- Closes the top of an electronics case and keeps dust and fingers off terminals at 53 V.
- The case's rim is a regular hexagon, 240 mm across flats, with 8 mm corner radii.
- Six M3 threaded posts end level with the rim. From the hexagon's centre, with y square to one flat, two stand at (±50, 92) mm; the rest repeat at 120° and 240°.
- The board lies 25 mm below the rim.
- A wireless router and two presence radars inside must work with the case shut.
- Not a step or a shelf: it need only bear a light push of 10 N.
- Service staff take it off often, with one small key.
- 100 a year, for indoor use.

A metal lid would shield the router's radio, so this one is plastic, and the live terminals below call for a flame-retardant grade: ABS V0.

The rim and posts are level, so a flat sheet does the job. It follows the case's outline, 240 mm across flats with 8 mm corners, and rests on the rim and the posts. At 3 mm thick, a 10 N push in the middle bends it by about 1 mm, far from the board 25 mm below.

Six 3.4 mm holes give the M3 screws 0.4 mm of play, which takes up small errors in the posts' places. The hole pattern repeats every 120°, so the cover fits in three positions. Its outline matches the rim in six, though, and in the other three the holes miss the posts by 5.4 mm. Staff who find them off must turn the cover by 60°.

A CNC router with a 3 mm cutter makes outline and holes in one set-up. The sheet must not be laser cut: ABS melts at the edge and gives off hydrogen cyanide, and a brominated flame retardant adds corrosive hydrogen bromide. At 100 a year no tool would pay for itself.

The part in CadQuery (millimetres):

```python
"""Case cover."""

import math
import cadquery as cq

THIRDS = (0, 120, 240)
SIDES = (1, -1)
CLEAR = {3: 3.4, 4: 4.5, 5: 5.5, 6: 6.6, 8: 9, 10: 11}


def polar(r, angle):
    return r * math.cos(math.radians(angle)), r * math.sin(math.radians(angle))


def turned(point, angle):
    c, s = polar(1, angle)
    return (point[0] * c - point[1] * s, point[0] * s + point[1] * c, *point[2:])


def both(points):
    """Points and their mirror images across x = 0."""
    return [(s * p[0], *p[1:]) for p in points for s in (SIDES if p[0] else (1,))]


def thrice(points):
    return [turned(p, a) for a in THIRDS for p in points]


CASE_AF = 240
CASE_COVER_T = 3
MAIN_HOLES = thrice(both([(50, 92)]))


def flats(across_flats, radius, thickness):
    return (
        cq.Workplane("XY")
        .polygon(6, across_flats / math.cos(math.radians(30)))
        .extrude(thickness)
        .edges("|Z")
        .fillet(radius)
    )


lid = (
    flats(CASE_AF, 8, CASE_COVER_T)
    .faces(">Z")
    .workplane(origin=(0, 0, 0))
    .pushPoints(MAIN_HOLES)
    .hole(CLEAR[3])
)

result = lid
```
